This is the face that every tool of our robot bolts to, so it follows ISO 9409-1-31.5-4-M5: 40 mm outside, 20 mm recess 6 deep, four M5 on 31.5 at 45°, 5 mm pin hole at 90°. Datum: that face; depths go back into the wrist.

- The fixed cap's front is at 10.8.
- Seal lip on 30 mm, between 10.8 and 14.8.
- Bearing inner ring, 25 mm bore, 15 to 23; to be clamped from this side.
- A hub fills the ring's rear half up to 17.5. It has a central M6 thread and two 3 mm pins on an 18.5 mm circle, at −30° and 150°, which reach forward to 12.7.
- A 3 mm gauge key enters from the rim at 270°, behind the plate, to set zero.

Loads: 6 kg, 18 N m torque, 43 N m tilting. It reverses constantly at up to 480°/s. Quantity: 150 a year.

M5 threads that see many tool changes and a land under a seal lip both call for steel. I turn it from C45, harden the 30 mm land, grind it together with the 24.992 mm journal, and blacken the part.

The plate is 10.5 mm thick, which leaves 0.3 mm to the cap. The M5 threads are 7.2 mm deep, so their drills stay 0.9 mm short of breaking through.

The journal ends at 17.3, 0.2 mm before the hub, so the single M6 clamps the bearing's ring. To keep that joint closed at 43 N m it needs about 43 / 0.00635 = 6.8 kN. An M6 of class 12.9 gives over 10 kN. Its head is sunk level with the recess's floor, clear of the tool's pilot.

The pins slide into holes 0.02 mm over size, so the flange can still be taken off. The key's notch is milled 1.5 mm deep into the plate's rear.

The part in build123d (millimetres):

```python
"""Tool flange. z = 0 is the wrist centre and z runs toward the tool; the face, from which the brief counts its depths, lies at z = 85."""

import math
from typing import NamedTuple
from build123d import *

PX, NX, PY, NY, PZ, NZ = (Vector(v) for v in ((1, 0, 0), (-1, 0, 0), (0, 1, 0), (0, -1, 0), (0, 0, 1), (0, 0, -1)))
WRIST = 85  # wrist centre to the flange's face
PITCH = {2.5: 0.45, 3: 0.5, 4: 0.7, 5: 0.8, 6: 1}  # ISO 261
CLEARANCE = {2.5: 2.7, 3: 3.4, 4: 4.5, 5: 5.5, 6: 6.6, 10: 11}  # ISO 273
HEAD = {2.5: (4.5, 2), 3: (5.5, 2.5), 4: (7, 3), 5: (8.5, 4), 6: (10, 5)}  # ISO 4762: head and key
SNUG = 0.008  # off the bearing's bore, for the journal that enters it
DRILL_POINT = 140


class Cup(NamedTuple):
    """Catalogue sizes of a cup component set. z = 0 is the circular spline's seat; the cup hangs below. room: the bore that its working oval needs."""
    od: float
    width: float
    pcd: float
    n: int
    teeth_d: float
    depth: float
    boss: float
    boss_t: float
    boss_pcd: float
    hub: float
    hub_l: float
    shaft: float
    screw: float
    dowel_pcd: float
    room: float


class Bearing(NamedTuple):
    bore: float
    od: float
    width: float


HUB_DOWEL = (3, 16)
CUP_14 = Cup(50, 6, 44, 6, 35.6, 18.5, 23, 3, 17, 14.6, 5, 6, 4, 18.5, 38)
CUP_DOWEL_ANGLE = 30
CUP_DOWEL_SUNK = 0.3
B_CROSSED = Bearing(25, 41, 8)
DOWEL_FIT = 0.02
ZERO_KEY = 3
ZERO_KEY_DEPTH = 1.5


def polar(radius, angle, centre=(0, 0)):
    return centre[0] + radius * math.cos(math.radians(angle)), centre[1] + radius * math.sin(math.radians(angle))


TILT_DROP = 37.5
FLANGE_D, FLANGE_T, FLANGE_PCD, FLANGE_RECESS, FLANGE_RECESS_DEPTH, FLANGE_PIN = 40, 10.5, 31.5, 20, 6, 5  # ISO 9409-1-31.5-4-M5
J6_SEAT = TILT_DROP + CUP_14.width / 2
J6_OUT = J6_SEAT + CUP_14.depth
OUTPUT_SEAL = Bearing(30, 37, 4)
HUB_T = 3
HUB_JOURNAL = 5.5
RING_NIP = 0.2
J6_BEARING = J6_OUT + HUB_T
FLANGE_SCREW = 6
FLANGE_SCREW_SEAT = 73


class Holes(NamedTuple):
    """Equal holes that go in against the way "out". kind: drill, tap (d is the thread), ream or flat (a counterbore)."""
    spots: tuple
    out: Vector
    d: float
    depth: float
    kind: str = "drill"

    @property
    def pilot(self):
        """Diameter and depth of the drill that comes first."""
        if self.kind == "tap":
            return round(self.d - PITCH[self.d], 2), self.depth + 2 * PITCH[self.d]
        return (round(self.d - 0.2, 1), self.depth + 1) if self.kind == "ream" else (self.d, self.depth)


class Notch(NamedTuple):
    """A keyway for the mastering gauge, from start to end in a face that looks "out"."""
    start: Vector
    end: Vector
    out: Vector


def facing(at, out):
    """The plane at a point that looks toward "out"; its x lies along X, or along Y if it looks along X."""
    return Plane(at, x_dir=PY if abs(out.X) > 0.9 else PX - out * out.X, z_dir=out)


def bolt_circle(at, out, pcd, count, start=0):
    return tuple(facing(at, out).from_local_coords(polar(pcd / 2, start + 360 * k / count)) for k in range(count))


def spun(points):
    """The solid that a (radius, z) outline sweeps round Z."""
    return Solid.revolve(Face(Wire.make_polygon([(r, 0, z) for r, z in points])), 360, Axis.Z)


def drill(*groups):
    """Cuts holes; threads are plain, at their major diameter."""
    for holes in groups:
        d, depth = holes.pilot
        point = 0 if holes.kind == "flat" else d / 2 / math.tan(math.radians(DRILL_POINT / 2))
        step = [(holes.d / 2, -holes.depth), (d / 2, -holes.depth)] if d != holes.d else []
        cutter = spun([(0, 0), (holes.d / 2, 0), *step, (d / 2, -depth), (0, -depth - point)])
        add([facing(spot, holes.out).location * cutter for spot in holes.spots], mode=Mode.SUBTRACT)


def cut_notch(notch):
    run = notch.end - notch.start
    with BuildSketch(Plane(notch.start + run / 2, x_dir=run, z_dir=notch.out)) as keyway:
        SlotCenterToCenter(run.length, ZERO_KEY)
    extrude(keyway.sketch, -ZERO_KEY_DEPTH, mode=Mode.SUBTRACT)


class Turned(NamedTuple):
    """A lathe piece along Z: outside and inside as (diameter, from, to) steps, in rising z. The inside has diameter 0 where it is solid. groove: (diameter, from, width)."""
    outside: tuple
    inside: tuple = ()
    edge: float = 0.3
    groove: tuple = ()

    def line(self, steps, sign):
        """(radius, z) along the steps, with each outer corner chamfered. A fourth number is the diameter at which a cone ends."""
        raw = [p for d, z0, z1, *cone in steps for p in ((d / 2, z0), ((cone[0] if cone else d) / 2, z1))]
        raw = [p for k, p in enumerate(raw) if k == 0 or p != raw[k - 1]]
        ends = [(raw[0][0] - sign, raw[0][1]), *raw, (raw[-1][0] - sign, raw[-1][1])]
        points = []
        for a, p, b in zip(ends, ends[1:], ends[2:]):
            u, v = Vector(p) - Vector(a), Vector(b) - Vector(p)
            if p[0] and sign * u.normalized().cross(v.normalized()).Z > 0.9:
                size = min(self.edge, 0.4 * u.length + (a is ends[0]), 0.4 * v.length + (b is ends[-1]))
                points += [tuple(Vector(p) + w.normalized() * size)[:2] for w in (-u, v)]
            else:
                points.append(p)
        return points

    @property
    def outer(self):
        return self.line(self.outside, 1)

    @property
    def inner(self):
        return self.line(self.inside or ((0, self.outside[0][1], self.outside[-1][2]),), -1)


def turn(piece):
    """Adds a lathe piece."""
    add(spun(piece.outer + piece.inner[::-1]))
    if piece.groove:
        d, z, width = piece.groove
        add(spun([(d / 2, z), (d, z), (d, z + width), (d / 2, z + width)]), mode=Mode.SUBTRACT)


def through(z, out, pcd, count, screw, depth, start=0):
    """A circle of clearance holes."""
    return Holes(bolt_circle((0, 0, z), out, pcd, count, start), out, CLEARANCE[screw], depth, "flat")


J6_BEARING_END = J6_BEARING + B_CROSSED.width
HUB_END = J6_BEARING + HUB_JOURNAL
FLANGE_BACK = WRIST - FLANGE_T
J6_JOURNAL, HUB_DOWEL_TOP = B_CROSSED.bore - SNUG, J6_OUT - CUP_14.boss_t + CUP_DOWEL_SUNK
HUB_DOWELS = Holes(bolt_circle((0, 0, J6_OUT), NZ, CUP_14.dowel_pcd, 2, CUP_DOWEL_ANGLE), NZ, HUB_DOWEL[0] - DOWEL_FIT, HUB_END - J6_OUT + 0.5, "ream")
FLANGE_TOP, FLANGE_FLOOR = HUB_END + RING_NIP, WRIST - FLANGE_RECESS_DEPTH
TOOL_FLANGE = Turned(((J6_JOURNAL, FLANGE_TOP, J6_BEARING_END), (OUTPUT_SEAL.bore, J6_BEARING_END, FLANGE_BACK), (FLANGE_D, FLANGE_BACK, WRIST)), ((0, FLANGE_TOP, FLANGE_FLOOR), (FLANGE_RECESS, FLANGE_FLOOR, WRIST)))
FLANGE_DOWELS = Holes(tuple(Vector(spot.X, spot.Y, FLANGE_TOP) for spot in HUB_DOWELS.spots), NZ, HUB_DOWEL[0] + DOWEL_FIT, HUB_DOWEL_TOP + HUB_DOWEL[1] - FLANGE_TOP + 0.4, "ream")
FLANGE_SCREW_HOLES = (through(FLANGE_FLOOR, PZ, 0, 1, FLANGE_SCREW, FLANGE_FLOOR - FLANGE_TOP), Holes((Vector(0, 0, FLANGE_FLOOR),), PZ, HEAD[FLANGE_SCREW][0] + 0.5, FLANGE_FLOOR - FLANGE_SCREW_SEAT, "flat"))
FLANGE_TAPS = Holes(bolt_circle((0, 0, WRIST), PZ, FLANGE_PCD, 4, 45), PZ, 5, 7.2, "tap")
FLANGE_PIN_HOLE = Holes((Vector(0, FLANGE_PCD / 2, WRIST),), PZ, FLANGE_PIN, 6, "ream")
FLANGE_NOTCH = Notch(Vector(0, 2 - FLANGE_D / 2, FLANGE_BACK), Vector(0, -FLANGE_D / 2 - 2, FLANGE_BACK), NZ)

with BuildPart() as flange:
    turn(TOOL_FLANGE)
    drill(FLANGE_DOWELS, *FLANGE_SCREW_HOLES, FLANGE_TAPS, FLANGE_PIN_HOLE)
    cut_notch(FLANGE_NOTCH)

result = flange.part
```
